The housing holds a wheel's motor and carries one of the wheel's two bearings. Distances are from the tread's middle toward the motor.

- Axle posts end at 5.5 mm, with M4 screws on a 66 mm circle at 76, 104, 196, 224, 316 and 344°. Pins of 8 mm on 48 mm, at 30, 150 and 270°, stand out 5.5 mm.
- Bearing inner ring: 75 mm bore, 5.5 to 15.5 mm, then a 0.5 mm shim. It stands still and takes 4,250 N in a skid.
- Wheel seal: runs round an 80 mm track at 18 to 23 mm.
- Stator: 68 mm, stack from 19.5 to 45.5 mm; 59 mm winding from 14.5 to 49.5 mm. Leads leave at radius 33 mm, 210°, through a 6.5 mm way.
- Shaft seal: 14 × 24 × 5 mm, ending at 19.5 mm.
- End cover: seat at 55.5 mm, M3 on 74 mm every 90° from 0°.
- The housing reaches 75 °C. 300 a year.

Heat and a steel bearing pull this part two ways. Aluminium 6061-T6 takes the heat out of the stator, but from 20 to 75 °C a 75 mm seat grows about 0.05 mm more than the bearing ring. The seat is therefore turned to 74.96 mm; since the ring stands still on it, the play does no harm, and seat and bearing clearance take up the growth.

Seal track, stator bore and shaft seal's seat are turned in one chucking. The bore is 68.04 mm, which leaves a film for glue and a 6 mm wall; the M3 threads sit in its middle.

Ordinary black anodising, some 0.01 to 0.02 mm thick on 6061-T6 of about 95 HB, is too little for the seal track: grit under the wheel seal's lip would wear through it and cut a groove. The outside is therefore turned to 79.9 mm and hard-anodised 0.04 mm thick, with the bearing seat, bores and threads masked, and the track is then polished to Ra 0.2 to 0.8 µm. Half of the layer grows outward, which brings the track to 79.94 mm, within the h11 (79.81 to 80 mm) that an 80 mm lip seal takes.

A milled trough makes room for the rear winding, and a slot leads the wires from it to the axle's post. The pin holes are blind with flat ends, 1.5 mm short of the trough. Six M4 threads hold the housing, and the pins back up their friction in a skid.

The part in FreeCAD (millimetres):

```python
"""Motor housing."""

import FreeCAD as App
import Part
from FreeCAD import Vector
from math import cos, radians, sin, tan

PITCH = {2.5: 0.45, 3: 0.5, 4: 0.7, 5: 0.8}  # ISO 261 coarse threads
DRILL_POINT = 140
REAM_STOCK, REAM_RUN = 0.2, 1.0  # a reamed hole is drilled this much smaller and deeper
GLUE_GAP = 0.04
PIN_SLIP = 0.03
EDGE, LEAD_IN = 0.3, 0.5  # open edges that are drawn square are broken by EDGE, or tumbled


class Round:
    """A turned body: corners (diameter, level[, chamfer]) in rising order; its own origin lies at level base."""

    def __init__(self, base, outside, inside):
        self.base = base
        self.outside = outside
        self.inside = inside


class Holes:
    """Equal holes from a face at this level, drilled along way (-1 down, 1 up)."""

    def __init__(self, at, level, way, d, depth, kind, point=DRILL_POINT):
        self.at = at
        self.level = level
        self.way = way
        self.d = d
        self.depth = depth
        self.kind = kind  # tapped or reamed
        self.point = point

    @property
    def drill_d(self):
        return self.d - PITCH[self.d] if self.kind == "tapped" else round(self.d - REAM_STOCK, 1)

    @property
    def drill_depth(self):
        return self.depth + (2 * PITCH[self.d] if self.kind == "tapped" else REAM_RUN)

    @property
    def tip(self):
        return self.drill_d / 2 / tan(radians(self.point / 2))


def polar(r, angle):
    return r * cos(radians(angle)), r * sin(radians(angle))


def circle_of(pcd, angles):
    return [polar(pcd / 2, a) for a in angles]


def evenly(count, start=0):
    return [start + 360 * k / count for k in range(count)]


SHIM_T = 0.5
CORE_D = 79.9 + 0.04  # turned, then hard-anodised 0.04 thick, half of it outward on each side; the wheel seal runs on it
MOTOR_END = 55.5
END_SCREW_AT = circle_of(74, evenly(4))
WHEEL_BEARING = (75, 95, 10)
SHAFT_SEAL = (14, 24, 5)
GEAR_FACE = 5.5  # the axle's posts end here; the housing and its own origin begin here
SHOULDER = GEAR_FACE + WHEEL_BEARING[2]
STACK = 19.5
MOTOR_FLOOR = 14
STATOR_D = 68
WINDING_D = 59
ORBIT = 24
PLANET_ANGLES = evenly(3, 30)
POST_ANGLES = evenly(3, 90)
CAGE = (8, 11, 9.8)
PLANET_AT = circle_of(2 * ORBIT, PLANET_ANGLES)
POST_R = 33
CORE_SCREW_AT = circle_of(2 * POST_R, [a + side * 14 for a in POST_ANGLES for side in (-1, 1)])
LEAD_ANGLE, LEAD_WAY_D, LEAD_SLOT_R, LEAD_SLOT_END = POST_ANGLES[1], 6.5, 28.5, 16  # the motor's leads leave its rear winding through one post
SHAFT_SEAL_AT = STACK - SHAFT_SEAL[2]
STATOR_SEAT_D, MOTOR_SHOULDER = STATOR_D + GLUE_GAP, SHOULDER + SHIM_T
WARM_SEAT_D = WHEEL_BEARING[0] - 0.04  # f6 under the standing inner ring: the aluminium grows into the bearing as the motor warms it
MOTOR_HOUSING = Round(GEAR_FACE, [(WARM_SEAT_D, GEAR_FACE, LEAD_IN), (WARM_SEAT_D, MOTOR_SHOULDER), (CORE_D, MOTOR_SHOULDER, EDGE), (CORE_D, MOTOR_END, LEAD_IN)],
                      [(19, GEAR_FACE, EDGE), (19, SHAFT_SEAL_AT), (SHAFT_SEAL[1], SHAFT_SEAL_AT), (SHAFT_SEAL[1], STACK, EDGE),
                       (STATOR_SEAT_D, STACK), (STATOR_SEAT_D, MOTOR_END, LEAD_IN)])  # inside
MOTOR_TROUGH = (32, WINDING_D + 1)  # room for the rear end winding
MOTOR_HOUSING_HOLES = {
    "end screw holes": Holes(END_SCREW_AT, MOTOR_END, -1, 3, 7, "tapped"),
    "core screw holes": Holes(CORE_SCREW_AT, GEAR_FACE, 1, 4, 8.7, "tapped"),
    "planet pin holes": Holes(PLANET_AT, GEAR_FACE, 1, CAGE[0] + PIN_SLIP, 6, "reamed", point=180)}


def contour(body):
    """The outside and the inside of a turned body as (radius, z) about its own origin, with the chamfers drawn."""
    loop = [(Vector(p[0] / 2, p[1] - body.base, 0), p[2] if len(p) > 2 else 0) for p in body.outside + body.inside[::-1]]
    corners = []
    for k, (here, size) in enumerate(loop):
        ends = [here + (loop[n % len(loop)][0] - here).normalize() * size for n in (k - 1, k + 1)] if size else [here]
        corners += [(p.x, p.y) for p in ends]
    return corners


def turned(points):
    """The solid of revolution about Z of a closed half section (radius, z)."""
    corners = [Vector(r, 0, z) for r, z in points]
    half_section = Part.Face(Part.makePolygon(corners + corners[:1]))
    return half_section.revolve(Vector(0, 0, 0), Vector(0, 0, 1), 360)


def hole_solid(h):
    """One hole, with its mouth at the origin and its depth along +z."""
    r = h.d / 2
    return turned([(0, 0), (r, 0), (r, h.depth), (h.drill_d / 2, h.depth), (h.drill_d / 2, h.drill_depth),
                   (0, h.drill_depth + round(h.tip, 6))])


def drill(shape, holes, base):
    for h in holes.values():
        one = hole_solid(h)
        if h.way < 0:
            one.rotate(Vector(0, 0, 0), Vector(1, 0, 0), 180)
        for x, y in h.at:
            shape = shape.cut(one.translated(Vector(x, y, h.level - base)))
    return shape


def trough(low, high):
    bore, d = MOTOR_TROUGH
    at = Vector(0, 0, low)
    return Part.makeCylinder(d / 2, high - low, at).cut(Part.makeCylinder(bore / 2, high - low, at))


def lead_slot(low, high):
    r = LEAD_WAY_D / 2
    a, b = LEAD_SLOT_R, POST_R
    outline = Part.Wire([
        Part.LineSegment(Vector(a, -r, low), Vector(b, -r, low)).toShape(),
        Part.Arc(Vector(b, -r, low), Vector(b + r, 0, low), Vector(b, r, low)).toShape(),
        Part.LineSegment(Vector(b, r, low), Vector(a, r, low)).toShape(),
        Part.Arc(Vector(a, r, low), Vector(a - r, 0, low), Vector(a, -r, low)).toShape()])
    slot = Part.Face(outline).extrude(Vector(0, 0, high - low))
    slot.rotate(Vector(0, 0, 0), Vector(0, 0, 1), LEAD_ANGLE)
    return slot


part = turned(contour(MOTOR_HOUSING))
part = part.cut(trough(MOTOR_FLOOR - MOTOR_HOUSING.base, STACK - MOTOR_HOUSING.base))
part = part.cut(lead_slot(GEAR_FACE - MOTOR_HOUSING.base, LEAD_SLOT_END - MOTOR_HOUSING.base))
part = drill(part, MOTOR_HOUSING_HOLES, MOTOR_HOUSING.base)

result = part.removeSplitter()
Part.show(result)
```
